- Upper half of a clamp on a 20 mm aluminium tube under a drone. Five per drone, 500 a year, all alike.
- Datum: the tube's axis.
- Four of them carry a flat plate, 2.5 mm thick, whose underside is 13 mm above the axis. M4 × 8 screws come down through it, 15 mm either side of the axis.
- From below, the clamp's other half brings M4 × 20 screws up on the same lines. It is 14 mm high.
- The fifth has a hose eye below instead, 13 mm high, with M4 × 25 screws. A snagged hose pulls that eye down with 500 N.
- The halves must still grip a tube at its nominal size.
- Wet, with vibration from the rotors.

Each screw line is used from both ends, so the seat has two M4 threads right through and needs no nuts. The plate's screws enter by 5.5 mm and the lower half's by 5.85 mm, which leaves about 1.5 mm between their tips. With the hose eye, 11.85 mm of thread is filled from below.

It is milled from 7075-T6 bar, 40 mm wide and 10 mm long, and anodised, because this alloy stands the wet less well than 6061. The lower face stops 0.15 mm short of the tube's axis, so the halves close on the tube before they meet each other.

Over the tube 3 mm of metal remains. In a snag, two screws pull down with 250 N each while the tube pushes up over its width. That bends the crown with about 250 N × (15 − 5) mm = 2.5 N m, or 167 MPa on a 10 × 3 mm section. 6061-T6, which yields near 275, would bear that.

Tightening is worse than the snag, because the halves do not meet and the crown takes the screws' whole pull. In 6061 it would yield at about 410 N per screw, which an M4 reaches at 0.2 × 4 mm × 410 N = 0.33 N m. The usual 1 N m or more would bend it for good. So the bar is 7075-T6, which yields near 500 MPa, and the screws from below are tightened to 0.3 N m with a torque screwdriver, with medium thread locker against the vibration. They then pull 375 N each. Even with the whole snag load on top, 625 N per screw gives 417 MPa. The torque matters in 7075 too: by the same sum it yields at 750 N per screw, or 0.6 N m.

CAD program (FreeCAD, mm):

```python
"""Cross seat, 7075-T6, anodised. Screws from below: 0.3 N m, with medium thread locker."""

import FreeCAD as App
import Part
from FreeCAD import Vector

CLAMP_L, CLAMP_EDGE, CLAMP_GAP = 10, 5, 0.15
THIN_D = 20
CROSS_HALF = 13
CROSS_BOLT = 15
bore = THIN_D
height = CROSS_HALF
bolt = CROSS_BOLT
d = 4
length = CLAMP_L

half = Part.makeBox(length, 2 * (bolt + CLAMP_EDGE), height - CLAMP_GAP,
                    Vector(-length / 2, -(bolt + CLAMP_EDGE), CLAMP_GAP))
half = half.makeFillet(0.8, [e for e in half.Edges if e.BoundBox.XLength > length / 2])
half = half.cut(Part.makeCylinder(bore / 2, length + 2, Vector(-length / 2 - 1, 0, 0), Vector(1, 0, 0)))
for y in (-bolt, bolt):
    half = half.cut(Part.makeCylinder(d / 2, height + 2, Vector(0, y, -1)))

result = half
Part.show(result)
```
